Behind a robot's elbow, two drive belts run in a closed room in the forearm. Fitters reach them through a hand hole, and this part closes it.

Requirements, with positions from the hole's centre:
- Hand hole 52 × 100 mm with 12 mm corner radii, on a flat milled rim 76 × 124 mm.
- Four M6 threads at ±29 and ±53 mm.
- A soft foam gasket covers the rim. It is 3 mm thick, is to be squeezed to 2 mm, and then pushes back with about 0.05 MPa.
- The part must stay flat enough between its screws for the gasket to seal all round.
- Dust and splashed water outside, dry belts inside.
- Taken off and refitted at each belt change.
- 400 a year.

This can be a plain flat plate, provided it does not bow between the screws. It is laser-cut from 4 mm S235 and powder-coated against splashes.

The longest free edge is 106 mm, from screw to screw. The foam loads it with 12 mm × 0.05 MPa = 0.6 N/mm. Half the plate's width, 38 mm, then bends by 5 × 0.6 × 106⁴ / (384 × 210,000 × 203) = 0.02 mm. Against 1 mm of squeeze that is nothing, so four screws are enough and no ribs or folded edges are needed.

The outline follows the rim, 76 × 124 mm with 9 mm corners, so no edge stands out to catch a hose. The 6.6 mm holes leave play for the M6 screws, and their centres are 9 mm from the edges.

The model, in build123d:

```python
"""Window cover."""

from build123d import *

CLEAR = {3: 3.4, 4: 4.5, 5: 5.5, 6: 6.6, 8: 9, 10: 11, 12: 13.5, 16: 17.5, 20: 22}
CORNERS = ((1, 1), (-1, 1), (-1, -1), (1, -1))
HATCH_T = 4
WINDOW = (52, 100)
WINDOW_RIM = 12
WINDOW_SCREWS = [(29 * u, 53 * v) for u, v in CORNERS]


def window_outline():
    with BuildSketch() as outline:
        RectangleRounded(WINDOW[0] + 2 * WINDOW_RIM, WINDOW[1] + 2 * WINDOW_RIM, 9)
    return outline.sketch


with BuildPart() as cover:
    with BuildSketch():
        add(window_outline())
        with Locations(*WINDOW_SCREWS):
            Circle(CLEAR[6] / 2, mode=Mode.SUBTRACT)
    extrude(amount=HATCH_T)

result = cover.part
```
